Behind the window of a vending machine a clear shutter slides up and down over the serving hatch. Each side edge needs a guide; 400 guides are needed a year.

- The guides are fixed to the rear face of the 5 mm acrylic pane, which is visible to customers and ends at z 420 below. The hatch in it is 133 mm wide and 191 mm high.
- For each guide the pane has two 4.05 mm holes for 4 mm dowels, 83.2 mm from the shutter's middle line, at z 454 and 1030.
- Shutter: 3 mm thick and 156 mm wide, running 0.3 mm behind the pane. It covers z 638 to 1046 when shut and z 438 to 846 when open, measured from the floor.
- A hood on the shutter's back has its sides at 69.5 mm from the shutter's middle line and starts 3.3 mm behind the pane.
- A customer may push the shutter inwards with 100 N.
- Both guides must end up parallel without adjustment, and hold through warm and cold days.

Bonded to an acrylic pane in full view, the guide is clear acrylic too: it expands with the pane and hardly shows. The section is constant, so it is sawn from a profile and then drilled and slotted.

A foot 9.6 mm wide is glued to the pane. From it a 3 mm thick lip reaches over the shutter's edge. The groove is 3.6 mm deep, which gives the 3 mm shutter 0.3 mm in front and behind, and 0.4 mm at the side. The lip laps the shutter by 7 mm and stops 1.5 mm short of the hood. Spread along the hatch's 191 mm, 50 N a side at the lip's edge bends it with only about 1.3 MPa. A fingertip at the hatch's side puts nearly all 100 N on some 40 mm of one lip: about 12 MPa, which acrylic, with a strength of about 70 MPa, still bears.

At 623 mm the guide covers the whole travel with 8 mm to spare at each end.

A 4.1 mm hole and, 576 mm below it, a slot 4.1 mm wide and 5 mm long take dowels that set it parallel on the pane while the glue cures. They lie symmetrically, so the same piece, turned round, serves both sides; on the other side the slot is at the top. With two round holes, the dowels' play would let the spacings in pane and guide differ by only 0.15 mm. Acrylic moves that much over 576 mm in 4 °C, so pieces drilled on different days might not go together. The slot runs along the guide and lets the spacings differ by 0.6 mm, which is good for 15 °C.

CAD program (build123d, mm):

```python
"""Shutter guide, drawn for the shutter's right edge as the customer sees it.

x = 0 is that edge, y = 0 the pane's rear face, and z = 0 the guide's middle, 742 above the floor.
"""

import math
from functools import cache
from build123d import *

SHUTTER = (156, 207)
SHUTTER_TRAVEL = 200
GUIDE_DOWEL_X, GUIDE_DOWEL_Z, DOWEL_HOLES = 5.2, 288, (4.05, 4.1)  # from the shutter's edge and from the guide's middle; in the pane, and in the guide
DOWEL_SLOT = 5  # length of the guide's lower hole, so that its spacing may differ from the pane's
RIGHT = (1, 0, 0)
FRONT = (0, -1, 0)


def facing(y):
    """Sketch plane (x, z) at y; it extrudes toward the customer."""
    return Plane((0, y, 0), x_dir=RIGHT, z_dir=FRONT)


def level(z):
    return Plane.XY.offset(z)


def blended(points, radii, closed):
    """Edges along the points, each corner rounded by its radius or by what its sides leave room for."""
    n, ends = len(points), []
    turn = [0 if not closed and k in (0, n - 1) else math.radians((points[k] - points[k - 1]).get_angle(points[(k + 1) % n] - points[k])) for k in range(n)]
    want = [r * math.tan(t / 2) for r, t in zip(radii, turn)]
    for k, p in enumerate(points):
        back, on = points[k - 1] - p, points[(k + 1) % n] - p
        if want[k] < 1e-6:
            ends.append((p, None, p))
            continue
        run = min(want[k], *(side.length * max(want[k] / (want[k] + other), 0) for side, other in ((back, want[k - 1]), (on, want[(k + 1) % n]))))
        crown = (back.normalized() + on.normalized()).normalized() * (run * math.tan(turn[k] / 4))
        ends.append((p + back.normalized() * run, p + crown, p + on.normalized() * run))
    edges = []
    for k, (start, crown, end) in enumerate(ends):
        if crown is not None:
            edges.append(Edge.make_three_point_arc(start, crown, end))
        if (closed or k < n - 1) and (ends[(k + 1) % n][0] - end).length > 1e-6:
            edges.append(Edge.make_line(end, ends[(k + 1) % n][0]))
    return edges


def outline(points, r=0):
    """A flat shape through (u, v) or (u, v, corner radius)."""
    if sum(a[0] * b[1] - a[1] * b[0] for a, b in zip(points, [*points[1:], points[0]])) < 0:
        points = points[::-1]
    return Face(Wire(blended([Vector(p[0], p[1]) for p in points], [p[2] if len(p) > 2 else r for p in points], True)))


def disc(d, about=(0, 0)):
    return Face(Wire.make_circle(d / 2, Plane((*about, 0))))


def pad(plane, shapes, height):
    """Extrudes the shapes from the plane, along its normal."""
    extrude([plane * s for s in (shapes if isinstance(shapes, list) else [shapes])], amount=height, dir=plane.z_dir)


def pocket(plane, shapes, depth):
    extrude([plane * s for s in (shapes if isinstance(shapes, list) else [shapes])], amount=depth, dir=plane.z_dir, mode=Mode.SUBTRACT)


def pierce(plane, shapes, reach=8):
    """Cuts the shapes through all that lies within reach of the plane."""
    pocket(plane.offset(-reach), shapes, 2 * reach)


def drill(plane, d, points, reach=8):
    pierce(plane, [disc(d, p) for p in points], reach)


SHUTTER_GUIDE = [(0.4, 0), (10, 0), (10, 6.6), (-7, 6.6), (-7, 3.6), (0.4, 3.6)]


@cache
def make_shutter_guide():
    with BuildPart() as guide:
        half = SHUTTER[1] / 2 + SHUTTER_TRAVEL + 8
        pad(level(-half), outline(SHUTTER_GUIDE), 2 * half)
        drill(facing(0), DOWEL_HOLES[1], [(GUIDE_DOWEL_X, GUIDE_DOWEL_Z)])
        r, reach = DOWEL_HOLES[1] / 2, DOWEL_SLOT / 2
        pierce(facing(0), outline([(GUIDE_DOWEL_X + u * r, v * reach - GUIDE_DOWEL_Z) for u, v in ((-1, -1), (1, -1), (1, 1), (-1, 1))], r))
    return guide.part


result = make_shutter_guide()
```
